- Carries the end of the rod that keeps a robot's tool level.
- It spans two wrist side plates, 3 mm thick, whose inner faces must stand 24 mm apart here. Each has a 3.1 mm hole on the pin's axis.
- The rod's ball bearing, 6 mm bore and 5 mm wide, runs in the middle, between two loose sleeves of 6.1 mm bore and 9.4 mm length.
- The rod pulls with about 22 N at rest.
- The sleeves must not be squeezed, or they and the bearing would set the plates' spacing, with the tolerances of three parts.
- The plates have no other tie at this height.
- Yearly quantity 400; indoor use.

This pin has two jobs: it is the bearing's axle and the only tie between the plates at this height. So I let its ends set the spacing. It is 24 mm long, and an M3 screw through each plate clamps the plate against the end face. Bearing and sleeves add up to 23.8 mm, so they keep 0.2 mm of play however hard the screws are tightened.

Each end has an M3 thread 8 mm deep, with the drill going 1.5 mm further. That leaves a 5 mm solid core in the middle, where bending is greatest: 22 × 24 / 4 = 132 N mm, about 6 MPa.

The pin is turned from 303 stainless and ground to 5.98 mm, so the bearing slides on without shake. Ends are chamfered 0.3 mm.

The part in build123d (millimetres):

```python
"""Mast pin."""

from build123d import *

HIGH = (Align.CENTER, Align.CENTER, Align.MAX)
PITCH = {3: 0.5, 4: 0.7, 8: 1.0}
lead_in = 0.3
slip = 0.02  # comes off the shaft of a sliding fit
pin_d = 6
wrist_x = 12


def drill(places, d, depth):
    with Locations(*places):
        Cylinder(d / 2, depth, align=HIGH, mode=Mode.SUBTRACT)


def tapped(places, size, depth):
    """A blind thread, drilled three pitches deeper."""
    drill(places, size, depth)
    drill(places, size - PITCH[size], depth + 3 * PITCH[size])


def turned(profile):
    """Revolves a half section of (diameter, z) about z."""
    with BuildSketch(Plane.XZ) as section:
        with BuildLine():
            Polyline(*[(d / 2, z) for d, z in profile], close=True)
        make_face()
    revolve(section.sketch, Axis.Z)


standoff_thread = 8
d = pin_d - slip
length = 2 * wrist_x

with BuildPart() as bar:
    turned([(0, 0), (d - 2 * lead_in, 0), (d, lead_in), (d, length - lead_in), (d - 2 * lead_in, length), (0, length)])
    tapped([Pos(0, 0, length), Rot(180, 0, 0)], 3, standoff_thread)

result = bar.part
```
